A double-acting piston is wanted for a 20 mm hard-anodised bore at up to 8 bar, sealed by a 17 × 1.5 mm O-ring. It travels 16.7 mm between a flat stop below and, 25.7 mm above that, the end of a plastic neck 14.9 mm across with a 7 mm rod through it. From above it receives the rod, 6.97 mm with a 5.4 mm nose that carries a small O-ring, held by an M3 countersunk screw from below, which pulls with up to 1,530 N; a spring of 15.3 mm inside and 18.5 mm outside diameter also presses on it with up to 82 N. On its underside it carries a ring magnet, 17 × 11 × 2 mm, for outside switches, and the magnet must not take the blows at the stop. The yearly number is 800.

Travel and stops leave 9 mm of height, and five things have to fit in it. I turn the piston from 6061-T6 in two chuckings and hard anodise it; aluminium is light and leaves the magnet's field alone.

A boss below, 10.9 mm across, centres the magnet. It is 2.2 mm high against the magnet's 2 mm, so the boss meets the stop and the magnet doesn't. The rim is 19.85 mm, with an O-ring groove 1.9 mm wide between two 0.9 mm lands.

Above the rim a 14.9 mm spigot guides the spring from inside and lands on the plastic neck at the end of the stroke. The rod reaches 5.8 mm down through this spigot, which saves height. The 3.2 mm floor under it takes the countersunk screw head from below, and the smooth socket wall seals against the rod's O-ring.

The part in CadQuery (millimetres):

```python
"""Piston. The magnet sits on its boss, the spring on its face, and the rod deep in its spigot."""

import math
import cadquery as cq

LEAD = 0.3  # lead-in chamfer
SEAL_LEAD_ANGLE = 30  # lead-in of a bore that takes a seal, from its wall
ROD_BORE = 7.06
ROD_M, ROD_SCREW_SINK, ROD_SCREW_CLEAR = 3, 0.2, 3.2  # the ISO 10642 screw from below: thread, depth of its head under the face, clearance hole
PISTON_D, PISTON_H, PISTON_FLOOR, PISTON_BOSS_H, PISTON_LAND = 19.85, 9, 3.2, 2.2, 0.9
PISTON_GROOVE_D = 17.4
PISTON_GROOVE_W = 1.9
MAGNET_SEAT = 10.9
SPIGOT_D = 14.9  # piston and plastic neck guide the spring from inside only, so that it is free to swell
SEAL_SLOPE = math.tan(math.radians(SEAL_LEAD_ANGLE))
SEAL_LEAD = LEAD / SEAL_SLOPE
PISTON_GROOVE_Z = PISTON_BOSS_H + PISTON_LAND
PISTON_FACE = PISTON_GROOVE_Z + PISTON_GROOVE_W + PISTON_LAND
ROD_SCREW_HEAD = 2.24 * ROD_M
ROD_SINK_D = ROD_SCREW_HEAD + 2 * ROD_SCREW_SINK

r, boss, spigot, groove_top = PISTON_D / 2, MAGNET_SEAT / 2, SPIGOT_D / 2, PISTON_GROOVE_Z + PISTON_GROOVE_W
piston = (
    cq.Workplane("XZ")
    .polyline([
        (0, 0), (boss - LEAD, 0), (boss, LEAD), (boss, PISTON_BOSS_H), (r - LEAD, PISTON_BOSS_H), (r, PISTON_BOSS_H + LEAD),
        (r, PISTON_GROOVE_Z), (PISTON_GROOVE_D / 2, PISTON_GROOVE_Z), (PISTON_GROOVE_D / 2, groove_top), (r, groove_top),
        (r, PISTON_FACE - LEAD), (r - LEAD, PISTON_FACE), (spigot, PISTON_FACE),
        (spigot, PISTON_H - SEAL_LEAD), (spigot - LEAD, PISTON_H),
        (ROD_BORE / 2 + LEAD, PISTON_H), (ROD_BORE / 2, PISTON_H - SEAL_LEAD), (ROD_BORE / 2, PISTON_FLOOR), (0, PISTON_FLOOR),
    ])
    .close()
    .revolve(360, (0, 0, 0), (0, 1, 0))
    .faces("<Z").workplane(origin=(0, 0, 0))
    .cskHole(ROD_SCREW_CLEAR, ROD_SINK_D, 90)
)

result = piston
```
